This part swings about a robot's bend axis and carries the last joint. Datum: the wrist centre, on that axis.

- Right: reducer case, 152 mm spigot 36 mm long, flange face at 92 mm, twelve M6 on 172 mm.
- Left: bearing 90 mm outside, 10 wide, outer face at 74 mm; an 85 mm shaft seal inboard.
- Left: spur gears 104 and 72 mm over the tips, on the axis and 84 mm below, running in grease between 76 and 100 mm, where a screwed cover closes them.
- Behind the lower gear: shaft cartridge, 37 mm, its 58 mm flange seated at 66 mm.
- Below: second reducer facing down at 118 mm, 102 mm spigot, eight M6 on 127 mm.
- Inside, from the cartridge's shaft to that reducer: a bevel pinion 35 mm over the tips and a bevel wheel of 42.5 mm, their axes crossing 84 mm below the datum.
- Between: a fixed hub, 100 mm across from 42 mm left, 134 mm across from 27 to 52 mm right. Its neck runs back to the forearm, 70 mm high at the hub and 76 mm high 118 mm behind the datum; the part swings 125° to either side of straight ahead.

Peak torques 1,030 N m (bend) and 600 N m (last joint). Dust. 400 a year.

Seats on two crossing axes, a closed gear room and a gap for the hub call for a casting. At 400 a year a sand mould with cores does it. I choose ductile iron over aluminium: it is over twice as stiff, which keeps the gears in mesh, and the lower reducer's M6 threads are only 10 mm deep.

A ring takes the right reducer, an oblong cheek the left bearing and gears, and a round body below joins them, with a bridge up to the ring. Both sides stay 4 mm clear of the hub's faces.

The gear rooms are milled to 110 and 78 mm, 3 mm round the tooth tips, inside 13 mm walls. The cartridge's flange lies in a 10 mm recess below the gear floor, clear of the teeth.

All seats are bored from three sides. The 152 mm bore is the reference for the rest, since the left bearing must line up with it. A drilled port from the right leads grease inside.

The model, in CadQuery:

```python
"""Wrist fork."""

import math
import cadquery as cq

STOCK = 3  # machining allowance on castings
DRAFT = 1.2  # of their patterns, in degrees
LEAD = 0.8  # lead-in chamfer of seats
BEARING_FIT = 0.01  # shafts over, and seats under, a ball bearing's size
MIDDLE = ((0, 0),)


def sind(a):
    return math.sin(math.radians(a))


def cosd(a):
    return math.cos(math.radians(a))


def ring(r, angles):
    return tuple((r * cosd(a), r * sind(a)) for a in angles)


def evenly(count, first=None):
    first = 180 / count if first is None else first
    return tuple(first + 360 * k / count for k in range(count))


def drilled(on, at, d, depth):
    """Round holes from the face `on`, clear of it by 0.5."""
    return cq.Workplane(on).workplane(offset=0.5).pushPoints(at).circle(d / 2).extrude(-depth - 0.5)


def bored(on, d, depth):
    """A seat with its lead-in chamfer."""
    lead_in = cq.Solid.makeCone(d / 2 + LEAD, d / 2 - LEAD, 2 * LEAD, on.origin, on.zDir * -1)
    return drilled(on, MIDDLE, d, depth).union(cq.Workplane(obj=lead_in))


def barrel(d, x0, x1, z=0):
    """A round boss or hole along x."""
    return cq.Workplane("YZ", origin=(x0, 0, z)).circle(d / 2).extrude(x1 - x0)


def lean_ends(x0, x1):
    """The room between ends at x0 and x1 that have draft, for a pull along y and a parting at y = 0."""
    reach = 100
    lean = reach * math.tan(math.radians(DRAFT))
    return (
        cq.Workplane("XY")
        .polyline([
            (x0, 0), (x0 + lean, -reach), (x1 - lean, -reach),
            (x1, 0), (x1 - lean, reach), (x0 + lean, reach),
        ])
        .close()
        .extrude(300, both=True)
    )


def oblong(r0, r1, distance, x0, x1):
    """A plate round two circles: r0 at the origin, r1 toward -z."""
    a = math.degrees(math.asin((r0 - r1) / distance))
    top, low = (r0 * cosd(a), -r0 * sind(a)), (r1 * cosd(a), -distance - r1 * sind(a))
    return (
        cq.Workplane("YZ", origin=(x0, 0, 0))
        .moveTo(*top)
        .threePointArc((0, r0), (-top[0], top[1]))
        .lineTo(-low[0], low[1])
        .threePointArc((0, -distance - r1), low)
        .close()
        .extrude(x1 - x0)
    )


def cheek_plane(x, z=0):
    """A face that looks toward -x; its y points up."""
    return cq.Plane(origin=(x, 0, z), xDir=(0, -1, 0), normal=(-1, 0, 0))


# Reducers: diameters and lengths of flange and spigot
B_FLANGE, B_SPIGOT, B_SCREWS_R = 190, (152, 36), 86
T_SPIGOT, T_SCREWS_R = (102, 6), 63.5

CHEEK_RIGHT = 92
DROP = 84  # from the bend axis to the lower cross shaft
CHEEK_LEFT, CHEEK_INNER, GEAR_FLOOR, TRUNNION_END, T_FACE = -100, -46, -76, -74, 118
B_CASE = cq.Plane(origin=(CHEEK_RIGHT, 0, 0), xDir=(0, 1, 0), normal=(1, 0, 0))
T_CASE = cq.Plane(origin=(0, 0, -T_FACE), xDir=(1, 0, 0), normal=(0, 0, -1))
CHEEK = cheek_plane(CHEEK_LEFT)
CHEEK_R, CHEEK_WALL = (68, 52), 13
CHEEK_SCREWS = ring(61.5, (20, 90, 160)) + tuple((x, y - DROP) for x, y in ring(45.5, (-15, -90, 195)))
CARTRIDGE_D, CARTRIDGE_FLANGE, CARTRIDGE_SCREWS = 37, (58, 8), ring(23.5, evenly(3, 90))
CARTRIDGE_SINK = TRUNNION_END + CARTRIDGE_FLANGE[1] - GEAR_FLOOR
CARTRIDGE_SEAT = cheek_plane(GEAR_FLOOR + CARTRIDGE_SINK, -DROP)
FORK_PLUG = cq.Plane(origin=(86, 0, -105), xDir=(0, 1, 0), normal=(1, 0, 0))


def fork_body():
    back, front = CHEEK_RIGHT - B_SPIGOT[1], CHEEK_RIGHT + STOCK + 1
    case_ring = (
        barrel(B_FLANGE, back, front)
        .faces("<X").edges().fillet(5)
        .intersect(lean_ends(back, front))
    )
    cheek = (
        oblong(*CHEEK_R, DROP, CHEEK_LEFT - STOCK, CHEEK_INNER)
        .intersect(lean_ends(CHEEK_LEFT - STOCK, CHEEK_INNER))
    )
    foot = (
        cq.Workplane("XZ", origin=(0, 0, -T_FACE))
        .polyline([(0, -STOCK), (69, -STOCK), (69, 16), (67, 18), (17, T_FACE - 66), (0, T_FACE - 66)])
        .close()
        .revolve(360, (0, 0, 0), (0, 1, 0))
    )
    shaft_boss = (
        barrel(52, CHEEK_INNER - 5, 24, -DROP)
        .faces(">X").edges().fillet(8)
        .intersect(lean_ends(CHEEK_INNER - 5, 24))
    )
    # bridge to the ring
    bridge_outline = (
        cq.Sketch()
        .polygon([(30, -114), (66, -114), (88, -96), (88, -78), (30, -78), (30, -114)])
        .vertices()
        .fillet(3)
    )
    bridge = cq.Workplane("XZ").placeSketch(bridge_outline).extrude(34, both=True, taper=DRAFT)
    plug_boss = (
        barrel(20, 56, 86, -105)
        .faces(">X").edges().fillet(2)
        .intersect(lean_ends(56, 86))
    )
    return case_ring.union(bridge).union(foot).union(cheek).union(shaft_boss).union(plug_boss)


def fork_casting():
    """What its pattern forms, less what its cores leave."""
    core_r = [r - CHEEK_WALL - STOCK for r in CHEEK_R]
    return (
        fork_body()
        .cut(barrel(B_SPIGOT[0] - 2 * STOCK, CHEEK_RIGHT - B_SPIGOT[1] - 1, CHEEK_RIGHT + 10))
        .cut(oblong(*core_r, DROP, GEAR_FLOOR - 34, GEAR_FLOOR - STOCK))
        .cut(barrel(79, GEAR_FLOOR - STOCK - 1, CHEEK_INNER + 1))
        .cut(
            barrel(CARTRIDGE_D - 2 * STOCK, GEAR_FLOOR - STOCK - 1, 0, -DROP)
            .union(barrel(CARTRIDGE_D + 1, -4, 14, -DROP).faces(">X").edges().fillet(5))
        )
        .cut(
            cq.Workplane("XY", origin=(0, 0, -T_FACE - 10))
            .circle(54 / 2)
            .extrude(40)
            .faces(">Z").edges().fillet(2)
        )
        .cut(cq.Workplane(T_CASE).workplane(offset=STOCK).circle(141 / 2).extrude(24 - STOCK))
    )


def make_wrist_fork():
    fork = fork_casting()

    # reducer seat of the bend axis
    fork = fork.cut(cq.Workplane(B_CASE).circle(194 / 2).extrude(STOCK + 1.5))
    fork = fork.cut(bored(B_CASE, B_SPIGOT[0], B_SPIGOT[1] + 0.5))

    # gear room in the cheek
    fork = fork.cut(cq.Workplane(CHEEK).center(0, -34).rect(140, 210).extrude(STOCK + 0.5))
    for r, y in zip(CHEEK_R, (0, -DROP)):
        fork = fork.cut(drilled(CHEEK, ((0, y),), 2 * (r - CHEEK_WALL), GEAR_FLOOR - CHEEK_LEFT))
    fork = fork.cut(bored(cheek_plane(GEAR_FLOOR), 90 - BEARING_FIT, 12))
    fork = fork.cut(bored(cheek_plane(GEAR_FLOOR + 12), 85, 18.5))
    fork = fork.cut(bored(cheek_plane(GEAR_FLOOR, -DROP), CARTRIDGE_FLANGE[0] + 2, CARTRIDGE_SINK))
    fork = fork.cut(bored(CARTRIDGE_SEAT, CARTRIDGE_D, 63.5))  # it runs on past the bevel pinion

    # reducer seat of the foot
    fork = fork.cut(cq.Workplane(T_CASE).circle(140 / 2).extrude(STOCK + 0.5))
    fork = fork.cut(bored(T_CASE, T_SPIGOT[0], T_SPIGOT[1] + 1))

    # screw holes
    fork = fork.cut(drilled(B_CASE, ring(B_SCREWS_R, (15, 165, 195, 345)), 5, B_SPIGOT[1] + 0.5))  # for clamping
    fork = fork.cut(drilled(B_CASE, ring(B_SCREWS_R, evenly(12)), 6, 18))
    fork = fork.cut(drilled(CHEEK, CHEEK_SCREWS, 5, 12))
    fork = fork.cut(drilled(CARTRIDGE_SEAT, CARTRIDGE_SCREWS, 4, 10))
    fork = fork.cut(drilled(T_CASE, ring(T_SCREWS_R, evenly(8)), 6, 10))

    # grease port
    fork = fork.cut(drilled(FORK_PLUG, MIDDLE, 10, 11))
    return fork.cut(drilled(FORK_PLUG, MIDDLE, 6, 62.5))


result = make_wrist_fork()
```
